A worm is needed to turn a toy's dish slowly. It drives a straight-toothed 16-tooth acetal gear, module 1, whose axis crosses at 90 degrees, 12 mm away. The gear has tip radius 8.75, root radius 6.7, teeth 1.25 thick and a face 3.8 wide, whose middle lies 1.1 below the worm's axis. One turn of the worm moves it one tooth.

The worm sits on a cross axle, 4.8 over arms 1.8 thick, between two bricks whose faces are 16.2 apart. It may rub on either. It runs dry at 100 rpm and sees 50 N·mm at stall. The dish should stay where it stops.

Two more in each set serve as ribbed spacers on upright axles, so it should look tidy and go on by hand. That makes 60,000 a year.

One tooth a turn means one start with a lead of 3.14. At 12 mm centres the pitch radius is 4, so the thread climbs only 7.1 degrees. With ordinary dry friction the gear can't drive it back, and the dish stays put.

The gear's teeth are straight. Over a 3.8 face they need 3.8 x 0.125 = 0.48 of side room in a leaning groove. The groove is 1.89 wide at the pitch line and gives a 1.25 tooth 0.64. A diameter of 9.8 engages 1.65 deep, and the 6.2 root clears the tips by 0.15.

I mould it in nylon, which runs well dry against acetal. At 15.8 long it keeps 0.2 at each end between the bricks. The thread ends blunt, because a feathered end wouldn't fill. The cross hole is moulded 0.02 tight on a short ring in the middle. Nylon's swelling may loosen that, but the bricks keep the worm in place.

The model, in FreeCAD:

```python
"""Worm. One right-handed start; the groove crosses +x at z = 0."""

import math
import FreeCAD as App
import Part
from FreeCAD import Vector

GAP = 0.1  # small allowance, for cutters that overshoot and for the cross hole's mouth
GRIP = 0.02  # interference of studs and axles, which go on and off by hand; the moulds are tuned to it
DRAFT = 0.6
LEAD_IN = 0.3
AXLE_D = 4.8
AXLE_ARM = 1.8
FLANK_LEAD = 0.2  # lead-in on each flank of an axle's nose and of a cross hole's mouth
AXLE_SEAT = 1.2  # width of the ring that grips in a cross hole
MODULE = 1
PRESSURE_ANGLE = 20
WORM_D = 9.8
WORM_ROOT_D = 6.2
WORM_L = 15.8
WORM_LEAD = math.pi * MODULE
WORM_CREST = 0.6
WORM_RUN_OUT = 1.1


def cross(d=AXLE_D, arm=AXLE_ARM):
    half = arm / 2
    tip = math.sqrt((d / 2) ** 2 - half**2)
    edges = []
    for angle in (0, 90, 180, 270):
        quarter = [
            Part.Arc(Vector(tip, -half, 0), Vector(d / 2, 0, 0), Vector(tip, half, 0)).toShape(),
            Part.LineSegment(Vector(tip, half, 0), Vector(half, half, 0)).toShape(),
            Part.LineSegment(Vector(half, half, 0), Vector(half, tip, 0)).toShape(),
        ]
        for edge in quarter:
            edge.rotate(Vector(0, 0, 0), Vector(0, 0, 1), angle)
            edges.append(edge)
    return Part.Wire(edges)


def cross_hole(z0, z1, low=-AXLE_SEAT / 2, high=AXLE_SEAT / 2, grip=GRIP):
    """Seat of a cross axle: the flanks carry the torque, a ring from low to high grips the arms' tips, and the rest widens by the draft to a flared mouth."""
    seat = Part.Face(cross(AXLE_D - grip)).extrude(Vector(0, 0, high - low))
    cutters = [seat.translated(Vector(0, 0, low))]
    for start, end in ((low, z0), (high, z1)):
        if abs(end - start) > GAP:
            wider, throat = 2 * abs(end - start) * math.tan(math.radians(DRAFT)), end - math.copysign(LEAD_IN, end - start)
            sections = [(start, AXLE_D - grip, AXLE_ARM), (throat, AXLE_D + wider, AXLE_ARM + wider), (end, AXLE_D + wider + GAP / 2, AXLE_ARM + wider + 2 * FLANK_LEAD)]
            cutters.append(Part.makeLoft([cross(d, arm).translated(Vector(0, 0, z)) for z, d, arm in sections], True, True))
    return cutters


outer, root, flank = WORM_D / 2 + GAP, WORM_ROOT_D / 2, math.tan(math.radians(PRESSURE_ANGLE))
mouth = (WORM_LEAD - WORM_CREST) / 2 + GAP * flank
floor = mouth - (outer - root) * flank
path = Part.Wire(Part.makeHelix(WORM_LEAD, WORM_LEAD, outer))
profile = Part.makePolygon([
    Vector(root, 0, -floor),
    Vector(outer, 0, -mouth),
    Vector(outer, 0, mouth),
    Vector(root, 0, floor),
    Vector(root, 0, -floor),
])
groove = path.makePipeShell([profile], True, True)

worm = Part.makeCylinder(WORM_D / 2, WORM_L, Vector(0, 0, -WORM_L / 2))
worm.rotate(Vector(0, 0, 0), Vector(0, 0, 1), 45)
for turn in range(-3, 3):
    worm = worm.cut(groove.translated(Vector(0, 0, turn * WORM_LEAD)))

# the thread ends blunt, where it would run out too thin to fill
x, z = root + GAP / 2, WORM_L / 2 - WORM_RUN_OUT
feather = Part.Face(Part.makePolygon([
    Vector(x, 0, z),
    Vector(x + outer - root, 0, z),
    Vector(x + outer - root, 0, z + WORM_LEAD),
    Vector(x, 0, z + WORM_LEAD),
    Vector(x, 0, z),
])).revolve(Vector(0, 0, 0), Vector(0, 0, 1), 120)
for flip in (0, 180):
    worm = worm.cut(feather.rotated(Vector(0, 0, 0), Vector(1, 0, 0), flip))

for cutter in cross_hole(-WORM_L / 2, WORM_L / 2):
    worm = worm.cut(cutter)

result = worm
Part.show(result)
```
